Three swinging blades of a robot mower hang from this part, which turns at 3,000 rpm. It bolts under a hub with a 14 mm spigot and three M4 threads on a 16 mm radius; take the hub's face as datum. The blade pivots sit at 63.6 mm radius, midway between those screws in angle, and their seats lie 4 mm below the datum. Each pivot screw's M4 end is 7 mm long, and each blade pulls outward with about 19 N. The drive gives 0.16 N m, 0.25 at peak. A fixed collar of 24 to 26 mm radius hangs from above to 3.8 mm over the datum, and grass must not wind in behind it. The guard around leaves 95 mm radius. Expect wet grass, sticks and stones. 50,000 a year.

Stones are the real load here, since 19 N per blade is little. Glass-filled nylon takes knocks without staying bent, and a straight-pull mould gives all the features at once.

The disc has a radius of 73 mm, which covers the blades' pivot ends and lets the cutting ends stand out. Its web is 3 mm thick, stiffened by six radial ribs and a raised rim. Three of the ribs run to the pivots.

Each pivot has a 12 mm pad below, 1 mm proud, so the blade swings clear of the web. Above it is a closed boss with a 5 mm hole for a brass M4 insert, because thread cut in nylon would wear with every blade change.

A ring 6 mm high, 28 mm in inner radius, stands round the fixed collar and overlaps it by 2.2 mm. That labyrinth keeps grass from the shaft. The 14.1 mm bore centres the disc on the spigot.

The part in build123d (millimetres):

```python
"""Blade disc. Z points up; z = 0 is the blades' underside, 5.2 mm below the hub's face."""

import math
from build123d import *

DRAFT = 1
CUT_D = 180
BLADE = (35, 18, 0.61)
BLADE_EYE = 9
BLADES = 3
BLADE_R = math.sqrt((CUT_D / 2) ** 2 - (BLADE[1] / 2 - 1) ** 2) - BLADE[0] + BLADE_EYE
SHOULDER, DISC_R, DISC_Z, DISC_PCD = 1.2, 73, (2.2, 5.2), 32
HUB_PILOT = 14


def rod(d, a, b):
    a, b = Vector(a), Vector(b)
    return Solid.make_cylinder(d / 2, (b - a).length, Plane(a, z_dir=b - a))


def cone(d, a, b, draft=DRAFT):
    """A round boss or hole, d across at a, that narrows toward b."""
    a, b = Vector(a), Vector(b)
    return Solid.make_cone(d / 2, d / 2 - (b - a).length * math.tan(math.radians(draft)), (b - a).length, Plane(a, z_dir=b - a))


def oblong(w, h, x=0, y=0):
    return [(x + w / 2, y - h / 2), (x + w / 2, y + h / 2), (x - w / 2, y + h / 2), (x - w / 2, y - h / 2)]


def outline(points, radius=0, grow=0, z=0, plane=Plane.XY):
    """A sketch: the anticlockwise polygon with round corners, grown all round."""
    points, corners = [Vector(*p, z) for p in points], []
    for k, p in enumerate(points):
        a, b = (p - points[k - 1]).normalized(), (points[(k + 1) % len(points)] - p).normalized()
        out = (a + b).cross(Vector(0, 0, 1)) / (1 + a.dot(b))
        turn, p = math.copysign(1, a.cross(b).Z), p + out * grow
        r = radius[k] if isinstance(radius, list) else radius
        r = max(r + turn * grow, 0.3) if r else 0
        reach = r * math.sqrt(out.length ** 2 - 1)
        corners.append([p - a * reach, p - out * (turn * r * (1 - 1 / out.length)), p + b * reach] if r else [p])
    edges = []
    for corner, following in zip(corners, corners[1:] + corners[:1]):
        edges += [Edge.make_three_point_arc(*corner)] if len(corner) > 1 else []
        edges.append(Edge.make_line(corner[-1], following[0]))
    return plane.location * Face(Wire(edges))


def drafted(points, radius, z0, z1, grow=0, draft=DRAFT, plane=Plane.XY):
    """Two sketches to loft between: the outline at z0, and at z1 drawn in by the draft."""
    return [outline(points, radius, grow, z0, plane), outline(points, radius, grow - abs(z1 - z0) * math.tan(math.radians(draft)), z1, plane)]


def prism(*sizes, **words):
    return Solid.make_loft([face.outer_wire() for face in drafted(*sizes, **words)], ruled=True)


def profile(points, rounds=()):
    """A sketch to revolve about Z, from (radius, height); rounds: (corner, radius)."""
    face = Face(Wire.make_polygon([(r, 0, z) for r, z in points]))
    for k, radius in rounds:
        face = face.fillet_2d(radius, [face.vertices().sort_by_distance((points[k][0], 0, points[k][1]))[0]])
    return face


def pin(d, x, y, z0, z1):
    return rod(d, (x, y, z0), (x, y, z1))


def boss(d, x, y, tip, root, draft=DRAFT):
    """An upright boss or drafted hole, d across at its tip."""
    return cone(d, (x, y, tip), (x, y, root), -draft)


def rib(a, b, tip, root, t=1.6):
    """An upright rib from a to b, t thick at its tip."""
    a, b = Vector(a), Vector(b)
    return prism(oblong((b - a).length, t), 0, tip, root, draft=-0.6, plane=Plane((a + b) / 2, b - a, (0, 0, 1)))


low, top = DISC_Z
with BuildPart() as part:
    revolve(profile([(HUB_PILOT / 2 + 0.05, low), (DISC_R - 1, low), (DISC_R, low + 1), (DISC_R - 0.1, top + 3), (DISC_R - 2.5, top + 3), (DISC_R - 2.6, top), (30.2, top), (30, top + 6), (28.2, top + 6), (28, top),
                     (HUB_PILOT / 2 + 0.5, top), (HUB_PILOT / 2 + 0.05, top - 0.5)]), Axis.Z)
    with PolarLocations(0, 2 * BLADES):
        add(rib((29.5, 0), (DISC_R - 1.5, 0), top + 2.5, top - 1))
    with PolarLocations(BLADE_R, BLADES):
        add([boss(10, 0, 0, top + 6, top - 1), pin(12, 0, 0, SHOULDER, top - 1)])
        add(pin(5, 0, 0, 0, top + 4), mode=Mode.SUBTRACT)
    with PolarLocations(DISC_PCD / 2, BLADES, 60):
        Hole(2.25)

result = part.part
```
